Operators open this cap at every refill of a drone's 10 litre pesticide tank, often with wet gloves. The neck's thread has a 64 mm root, 4 mm pitch and 0.8 mm depth, with two turns starting 10 mm below the end face; the neck stands about 20 mm clear of the tank. On the end face lies a flat gasket, 65.6 mm outside, 54 mm inside and 2 mm thick, to be squeezed to 1.6 mm. As the pumps draw up to 3.6 l/min, air must enter through a bought push-in valve with a 3 mm neck, 2.5 mm long, under a 12 mm umbrella, and an open 1 mm bore right through. The cap must not leak when the aircraft tilts. Volume is 5,000 a year.

The contents and the daily handling both point to polypropylene: it resists the chemicals and takes knocks. The cap is moulded on a threaded core.

The vent valve fixes the lid. Its neck grips 2.5 mm, so the lid is 2.5 mm thick, with a 3 mm hole at the centre and, on its underside, a flat round it for the umbrella.

That hole alone can't vent the tank. The neck fills it, so air would enter only by the valve's 1 mm bore: 3.6 l/min through 0.79 mm² is 76 m/s, which takes at least 3.5 kPa of suction in the tank, and liquid could run out by the same bore when the aircraft tilts. So the lid has four 2 mm holes on a 7 mm circle round the neck. Through their 12.6 mm² the air passes at 4.8 m/s, and the suction is little more than the umbrella needs to lift. The valve is pushed in from below, so that its umbrella covers the holes from inside, with 1.5 mm to seal on beyond them, lets air in and shuts against liquid. The valve's designer is asked for one of the same size without a bore, as an open bore would still leak.

The gasket's seat is 1.6 mm above the neck's end when the cap is tight. A bead 0.15 mm high presses into the rubber there, so the cap seals at hand torque.

The skirt is 14 mm deep. It covers both turns of thread and stays about 6 mm off the tank. Its bore widens toward the mouth, which helps the cap start on the thread and leave the core. Twelve ribs, 3.2 mm across, give gloves a hold, and a flange 94 mm across and 2.6 mm thick runs round the skirt's lower edge.

The part in CadQuery (millimetres):

```python
"""Filler cap."""

import math
import cadquery as cq

FIT = 0.1
THREAD_PLAY = 0.15
FILLER_D = 64
FILLER_H = 14
FILLER_PITCH = 4
FILLER_THREAD = (FILLER_D, FILLER_PITCH, 0.8, -10, 2)
GASKET_T = 1.6
CAP_WALL = 2.5


def slope(degrees):
    return math.tan(math.radians(degrees))


def turned(profile):
    """Revolves (radius, height) points about z."""
    return cq.Workplane("XZ").polyline(profile).close().revolve(360, (0, 0, 0), (0, 1, 0))


def ridge(thread):
    """A moulded right-hand female thread about z, with flanks of 45 degrees. It bears under the male one."""
    root, pitch, depth, z, turns = thread
    half = 0.11 * pitch
    crest = root / 2 + THREAD_PLAY
    z -= 2 * half + depth - THREAD_PLAY + 0.03
    flank = [(crest, half), (crest + depth + 0.2, half + depth + 0.2), (crest + depth + 0.5, half + depth + 0.2)]
    section = [(r, z + dz) for r, dz in flank] + [(r, z - dz) for r, dz in reversed(flank)] + [(crest - 0.08, z)]
    path = cq.Wire.makeHelix(pitch, pitch / 2, crest, center=cq.Vector(0, 0, z))
    half_turn = cq.Workplane("XZ").polyline(section).close().sweep(path, isFrenet=True).val()
    return cq.Workplane("XY").newObject(
        [
            half_turn.rotate(cq.Vector(0, 0, 0), cq.Vector(0, 0, 1), 70 + 180 * k).translate(cq.Vector(0, 0, k * pitch / 2))
            for k in range(2 * turns)
        ]
    )


def nut_radius(thread, z=0):
    """The bore of a thread's cap or sleeve, which widens toward its mouth."""
    root, pitch, depth, start, turns = thread
    return root / 2 + depth + FIT + (start + turns * pitch - z) * slope(1.1)


def cap_bore(thread, height):
    """From the gasket's seat to the mouth."""
    lead_in = thread[3] - 0.9 * thread[1]
    return [
        (nut_radius(thread), GASKET_T),
        (nut_radius(thread), 0),
        (nut_radius(thread, -1.3), -1.2),
        (nut_radius(thread, lead_in), lead_in),
        (nut_radius(thread, -height) + FIT, -height),
    ]


def cap_skirt(thread, height, ribs):
    """A ribbed screw cap for a neck that ends at z = 0."""
    r, top = nut_radius(thread), GASKET_T + CAP_WALL
    skirt = turned(
        [
            (0, GASKET_T),
            (r - 2.9, GASKET_T),
            (r - 2.4, GASKET_T - 0.15),
            (r - 1.9, GASKET_T),
            *cap_bore(thread, height),
            (r + CAP_WALL + 0.4, -height),
            (r + CAP_WALL - 0.2, top),
            (0, top),
        ]
    ).edges(">Z").fillet(1.5)
    rib = (
        cq.Workplane("XY", origin=(0, 0, -height))
        .polarArray(r + CAP_WALL, 0, 360, ribs)
        .circle(3.2 / 2)
        .extrude(height + GASKET_T, taper=1)
    )
    return skirt.union(ridge(thread)).union(rib)


flange = turned(
    [
        (FILLER_D / 2 + 2, -FILLER_H),
        (47, -FILLER_H),
        (46.95, 2.6 - FILLER_H),
        (FILLER_D / 2 + 2, 2.6 - FILLER_H),
    ]
)
cap = cap_skirt(FILLER_THREAD, FILLER_H, 12).union(flange)

top = GASKET_T + CAP_WALL
vent = cq.Workplane("XY").circle(3 / 2).extrude(top)  # for the vent valve
# for air; the valve's umbrella covers these from inside
air = cq.Workplane("XY").pushPoints([(3.5, 0), (0, 3.5), (-3.5, 0), (0, -3.5)]).circle(2 / 2).extrude(top)

result = cap.cut(vent).cut(air)
```
